This plate is the floor of a 50 kg indoor robot's chassis; 300 a year. Datum: robot centre, y to the rear, mm.

- M8 posts at (±50, ±92) and (±26, 208). A push puts up to 250 N on each of the first four.
- Wheel guides with 7.96 mm spigots, 2.5 long, at (±142, ±42). They must stand parallel.
- M6 posts at (±160, ±149), (0, ±128), (0, ±158).
- M4 screws from below at (±48, ±217), (±206, ±86); M4 studs from above at (±122, ±82).
- Four sensors look down at radius 222, at -150, -90, -30 and 90°, each with an M3 screw 11 further in.
- A lamp lead passes at (18, 188).
- Wheels 140 x 45 at (±190, 0) drop out downward with their 16 mm axles, which end at x ±114, and 36 x 44 clamps at x ±142.
- Casters sweep 116 mm circles at (±90, ±149).

The shell's flat floor ends at radius 241.

Everything here is a hole in one plane, so the part is a flat disc of S235, laser-cut and zinc-plated, with no bends. The radius is 240 mm, to rest on the shell's flat floor.

At 4 mm the sheet holds more than five turns of an M4 thread, so screws and studs need no nuts. The guide holes are reamed to 8 mm after cutting, because the spigots set how parallel the guides stand. Posts get clearance holes of 9 and 6.6 mm.

The wheel openings are 55 x 146 mm, which leaves 3 mm at each end of the tyre as it drops out. They run inward as slots 48 mm wide for the clamp and 20 mm for the axle. Caster openings of 121 mm clear the swept circle by 2.5 mm all round. They leave a rim of only 5.4 mm outside them, where no fixing sits, and 4.6 mm of metal to the nearest M8 post holes.

The part in CadQuery (millimetres):

```python
"""Base plate."""

import math

import cadquery as cq

SIDES = (1, -1)  # the robot's left (+x), then its right


def pairs(*points):
    """Each point and its mirror image across x = 0."""
    return [(side * x, y) for x, y in points for side in SIDES]


def grid(width, length):
    return [(a * width / 2, b * length / 2) for b in SIDES for a in SIDES]


def ring(radius, angles):
    """A point at each angle on a circle about the origin."""
    return [(radius * math.cos(math.radians(a)), radius * math.sin(math.radians(a))) for a in angles]


CLEARANCE = {3: 3.4, 4: 4.5, 5: 5.5, 6: 6.6, 8: 9}
PLATE_R, PLATE_T = 240, 4
COLUMN_POSTS = grid(100, 184)
REAR_POSTS = pairs((26, 208))
BOWL_SCREWS = grid(96, 434) + grid(412, 172)
RING_LEAD_HOLE = (18, 188)
CLIFF_R = 222
CLIFF_ANGLES = (-150, -90, -30, 90)
CLIFF_HOLE = 12
CLIFF_SCREW = (-11, 0)
LID_SCREWS = grid(244, 164)
TRACK = 380
WHEEL_WELL = (55, 146)
AXLE_D = 16
AXLE_END = 114
GUIDE_X = 142
GUIDE_SPAN = 84
GUIDE_SEAT = 8
GUIDES = grid(2 * GUIDE_X, GUIDE_SPAN)
AXLE_CAP = (36, 44, 8)
CASTER_X = 90
CASTER_Y = 149
CASTER_WELL_D = 121
CASTERS = grid(2 * CASTER_X, 2 * CASTER_Y)
BRIDGE_POSTS = [*pairs((160, 0)), (0, -21), (0, 9)]
BRIDGES = [(side * x, side * (CASTER_Y + y)) for side in SIDES for x, y in BRIDGE_POSTS]  # the rear and the front set of M6 posts
HATCH_PLAY = 4


def openings(x, width, length, radius):
    """Rounded rectangular cutters for the openings on both sides."""
    return (
        cq.Workplane("XY")
        .pushPoints(pairs((x, 0)))
        .rect(width, length)
        .extrude(PLATE_T)
        .edges("|Z")
        .fillet(radius)
    )


plate = cq.Workplane("XY").circle(PLATE_R).extrude(PLATE_T)
plate = plate.cut(openings(TRACK / 2, *WHEEL_WELL, 8))
for end, width in ((GUIDE_X - AXLE_CAP[0] / 2, AXLE_CAP[1]), (AXLE_END, AXLE_D)):  # each wheel drops out with its cap and axle
    plate = plate.cut(openings((end + TRACK / 2) / 2, TRACK / 2 - end + HATCH_PLAY, width + HATCH_PLAY, 4))

plate = (
    plate.faces(">Z")
    .workplane(origin=(0, 0, 0))
    .pushPoints(CASTERS)
    .hole(CASTER_WELL_D)
    .pushPoints(COLUMN_POSTS + REAR_POSTS)
    .hole(CLEARANCE[8])
    .pushPoints(GUIDES)
    .hole(GUIDE_SEAT)
    .pushPoints(BRIDGES)
    .hole(CLEARANCE[6])
    .pushPoints(BOWL_SCREWS + LID_SCREWS)
    .hole(4)
    .pushPoints(ring(CLIFF_R, CLIFF_ANGLES))
    .hole(CLIFF_HOLE)
    .pushPoints(ring(CLIFF_R + CLIFF_SCREW[0], CLIFF_ANGLES))
    .hole(3)
    .pushPoints([RING_LEAD_HOLE])
    .hole(14)
)

result = plate
```
